A linear actuator lifts the cart, and its foot has to be held to the robot's floor. The actuator ends in a spherical eye, 24 mm across and 9 mm wide. The eye's inner ring is 27.8 mm long, 11 mm outside, and takes an M8 bolt. Its centre must lie 19 mm above the floor, over the midpoint between two M5 threads 56 mm apart. The bolt lies level, square to the line of those threads. The actuator's gearbox begins 34 mm above the floor. Along the line of threads, two frame tubes leave you 75 mm. At stall the actuator pushes down with 3,000 N. It must stay free to lean a little every way, but the inner ring itself may not turn or rattle. 400 a year.

The ring has to be clamped between two cheeks, so I fold a U from 3 mm S235, 34 mm wide outside. That leaves 28 mm inside for the 27.8 mm ring. The bolt only has to draw each cheek in by 0.1 mm to grip it, while the eye stays free to swivel on the ring's ball.

Each cheek takes half of the stall load: 1,500/(8 × 3) = 63 MPa under the bolt, which mild steel bears easily. The 8.2 mm bolt hole is drilled through both cheeks after folding, because two holes cut in the flat would not line up well enough. It lies 19 mm above the underside of the base.

The base is 72 mm long, so it takes both floor screws in 5.5 mm holes and still drops between the frame tubes. The cheeks are 30 mm high, 4 mm under the gearbox, and slope in to 24 mm at the top. The part is zinc plated.

The model, in build123d:

```python
"""Actuator clevis. Holds the ball of the actuator's eye, on which the actuator can lean a little every way. It stands on the robot's floor at z = 0."""

from build123d import *

ACTUATOR_SCREW_PITCH = 56
CLEVIS_L, CLEVIS_W, CLEVIS_H, CLEVIS_T, CLEVIS_TOP_L, CLEVIS_EYE_Z, CLEVIS_HOLE_D = 72, 34, 30, 3, 24, 19, 8.2
CLEAR = {3: 3.4, 4: 4.5, 5: 5.5, 6: 6.6, 8: 9}
Y = Vector(0, 1, 0)


def facing(point, way):
    """A place at point, with its +Z along way."""
    return Plane(origin=point, z_dir=way).location


def channel(width, depth, t, r):
    """The section of a folded channel: its back on y = 0, its legs hanging down."""
    with BuildSketch() as section:
        with Locations((0, -depth - r - t)):
            RectangleRounded(width, 2 * (depth + r + t), r + t)
            RectangleRounded(width - 2 * t, 2 * (depth + r), r, mode=Mode.SUBTRACT)
        Rectangle(width, depth, align=(Align.CENTER, Align.MAX), mode=Mode.INTERSECT)
    return section.sketch


CLEVIS_EYE = facing((0, 0, CLEVIS_EYE_Z), Y)

with BuildPart() as clevis:
    extrude(Plane.YZ * Rot(0, 0, 180) * channel(CLEVIS_W, CLEVIS_H, CLEVIS_T, CLEVIS_T), CLEVIS_L / 2, both=True)
    with BuildSketch(Plane.XZ):
        side = [(CLEVIS_L / 2, 0), (CLEVIS_L / 2, CLEVIS_EYE_Z), (CLEVIS_TOP_L / 2, CLEVIS_H)]
        Polygon(*side, *[(-x, z) for x, z in reversed(side)], align=None)
    extrude(amount=CLEVIS_W, both=True, mode=Mode.INTERSECT)
    with Locations(CLEVIS_EYE):
        Hole(CLEVIS_HOLE_D / 2)
    with GridLocations(ACTUATOR_SCREW_PITCH, 0, 2, 1):
        Hole(CLEAR[5] / 2)

result = clevis.part
```
